Hydraulic cylinders on a tracked machine are pinned between pairs of steel lugs. One pin is to serve every such place.

- Lugs: 12 mm thick, 32 mm apart, bored 25.4 mm in line.
- The cylinder's eye between them is 30 mm wide, with a greased bronze bush for a 25.4 mm pin.
- Largest load: 90 kN, from an 80 mm cylinder pushing at 180 bar.
- At the lift, swing and blade cylinders the pin must turn only in the bush, never in the lugs. There a stop with a straight edge stands on the outer face of one lug, 14.5 mm from the pin's axis.
- In some places the pin goes in through a 39 mm hole.
- Mud and water; fitted and removed with hand tools.
- 1,560 a year.

Bending decides the material. Half of 90 kN on 14.5 mm, from the lug's middle to the middle of half the eye, is about 650 N m. On a 25.3 mm pin that makes 410 MPa, more than S355 can bear. Heat-treated 42CrMo4 carries it. In double shear the pin sees only 90 MPa.

I turn it from bar that is already heat treated, so nothing distorts afterwards. The shank is 25.33 mm, 0.07 mm under the bore, with a chamfered end to lead it in.

A head 36 mm across and 8 mm thick stops it at one lug and still passes the 39 mm hole. A flat milled on the head, 14 mm from the axis, lies against the stop and keeps the pin from turning. Beyond the second lug, 16 mm of shank has a 6.3 mm cross hole for a split pin. Zinc plating keeps rust off.

The model, in CadQuery:

```python
"""Cylinder pin."""

import cadquery as cq

LUG_T = 12
EYE_BORE = 25.4
PIN_D = EYE_BORE - 0.07
PIN_HEAD = (36, 8)
PIN_END = 16
COTTER_D = 6.3
PIN_FLAT = 14
LUG_GAP = 32
PIN_GRIP = LUG_GAP + 2 * LUG_T
COTTER_PLAY = 0.6
COTTER_OFF = (COTTER_D + COTTER_PLAY) / 2  # beyond the lugs

r, (head, high), length = PIN_D / 2, PIN_HEAD, PIN_GRIP + PIN_END

pin = (
    cq.Workplane("XZ")
    .polyline([(0, -length), (r - 1.5, -length), (r, 1.5 - length), (r, 0), (head / 2, 0), (head / 2, high - 1), (head / 2 - 1, high), (0, high)])
    .close()
    .revolve(360, (0, 0), (0, 1))
)
flat = cq.Workplane("XY", origin=(0, PIN_FLAT, 0)).box(head, head, high, centered=(True, False, False))
cotter_hole = (
    cq.Workplane("YZ", origin=(0, 0, -PIN_GRIP - COTTER_OFF))
    .circle(COTTER_D / 2)
    .extrude(PIN_D, both=True)
)

result = pin.cut(flat).cut(cotter_hole)
```
